Please design the sealing ring for the pistons of a hydraulic motor. Each of seven pistons carries two, which makes 42,000 rings a year.

The cylinder bore is 26 mm, with an entry cone that opens to 28 mm. The piston's groove is 1.5 mm wide and its floor is 24.3 mm in diameter. The ring has to be sprung over the piston's 25.8 mm head to reach it, and must press on the bore by itself before oil pressure builds up.

The piston does not run square in the bore: it leans up to 2°, and the direction of lean changes through every turn. The ring must go on sealing through this. Pressure reaches 400 bar, the stroke is up to 43 mm, and the shaft turns at 2,500 rpm at that stroke. The oil is mineral, from -20 to 80 °C.

A plain square ring would ride on one edge whenever the piston leans. This one has a barrel-shaped face of 8 mm radius. Over its 1.4 mm width the face turns by 5° to each side, so a 2° lean only moves the contact line along it.

The ring is 26.2 mm free and the bore closes it to 26, which gives the first contact pressure. Closing takes π x 0.2 = 0.63 mm out of the 0.8 mm slit and leaves 0.17 mm, so the ends never butt and little oil passes.

The wall is 0.75 mm. In the bore that leaves 0.1 mm behind the ring. Springing it over the 25.8 mm head bends it to about 250 MPa on average and roughly twice that opposite the slit; a wall twice as thick would also have to open wider, and would see nearly five times as much.

It is turned from 31CrMoV9 and slit, then nitrided against wear. The outside is ground, and the sides are finished flat to seal against the groove, with 0.1 mm of play in its width.

CAD program (OpenSCAD, mm):

```openscad
// Piston ring.

$fn = 360;

BORE = 26;
RING_WIDTH = 1.4;
RING_WALL = 0.75;
RING_GAP = 0.8;
RING_SPRING = 0.2;

RING_R = (BORE + RING_SPRING) / 2;

// The barrel-shaped running face, as (r, z) points from bottom to top
FACE_R = 8;
FACE_STEPS = 16;
FACE_ANGLE = asin(RING_WIDTH / 2 / FACE_R);
FACE_CENTRE = RING_R - 0.03 - FACE_R * cos(FACE_ANGLE);
RING_FACE = [
    for (i = [0 : FACE_STEPS])
        let (a = FACE_ANGLE * (2 * i / FACE_STEPS - 1))
            [FACE_CENTRE + FACE_R * cos(a), FACE_R * sin(a)]
];

module ring() {
    difference() {
        rotate_extrude()
            polygon(concat(
                [[RING_R - RING_WALL, -RING_WIDTH / 2]],
                RING_FACE,
                [[RING_R - RING_WALL, RING_WIDTH / 2]]
            ));
        translate([RING_R, 0, 0])
            cube([4 * RING_WALL, RING_GAP, 2 * RING_WIDTH], center = true);
    }
}

ring();
```
